Two 55 x 72 x 9 mm ball bearings carry each output shaft of a telescope mount, and this part sets the distance between their inner rings while another ring holds the outer rings 30 mm apart. About the shaft's axis, the shaft is 55.1 mm across at its seats, the inner rings' faces end at 60 mm, and the outer rings' spacer begins at 67 mm. Screws clamp the inner rings together along the shaft, which must turn freely without end play under 4 kg hung 68.5 mm beyond the nearer bearing's middle on the level shaft, and 131 mm to one side of the upright one; we use 100 a year.

End play goes if the inner rings are drawn slightly closer together than the outer ones. I make this ring 29.85 mm long against the other's 30. When the screws pull up, the 0.15 mm difference loads both bearings against each other.

That difference matters more than either length. So both spacers are printed in PETG on one plate, upright and solid, with this one a single layer lower.

The outside is 60 mm, which covers the inner rings' faces and stays off the seals. The bore of 55.3 mm slips over the shaft's seats with 0.2 mm to spare, so the shaft can be pushed through after the bearings are in. Edges are broken by 0.2 mm to keep burrs off the clamped faces.

CAD program (build123d, mm):

```python
"""Inner spacer."""

from build123d import *

UP = (Align.CENTER, Align.CENTER, Align.MIN)
CUT = Mode.SUBTRACT
CENTRE = (0, 0)
PLAY = 0.3  # between printed pieces that slip together
MAIN_ID = 55
MAIN_INNER = 60
MAIN_SPAN = 30
PRELOAD = 0.15  # the inner spacer is so much shorter than the outer, which takes up the end play of both bearings


def rounds(places, d, z0, z1, mode=Mode.ADD):
    """Upright bosses, or with CUT holes, from z0 to z1."""
    with Locations(*[(x, y, z0) for x, y in places]):
        Cylinder(d / 2, z1 - z0, align=UP, mode=mode)


bore = MAIN_ID + PLAY
outside = MAIN_INNER
length = MAIN_SPAN - PRELOAD

with BuildPart() as ring:
    rounds([CENTRE], outside, 0, length)
    rounds([CENTRE], bore, 0, length, CUT)
    chamfer(ring.edges().filter_by(GeomType.CIRCLE), 0.2)

result = ring.part
```
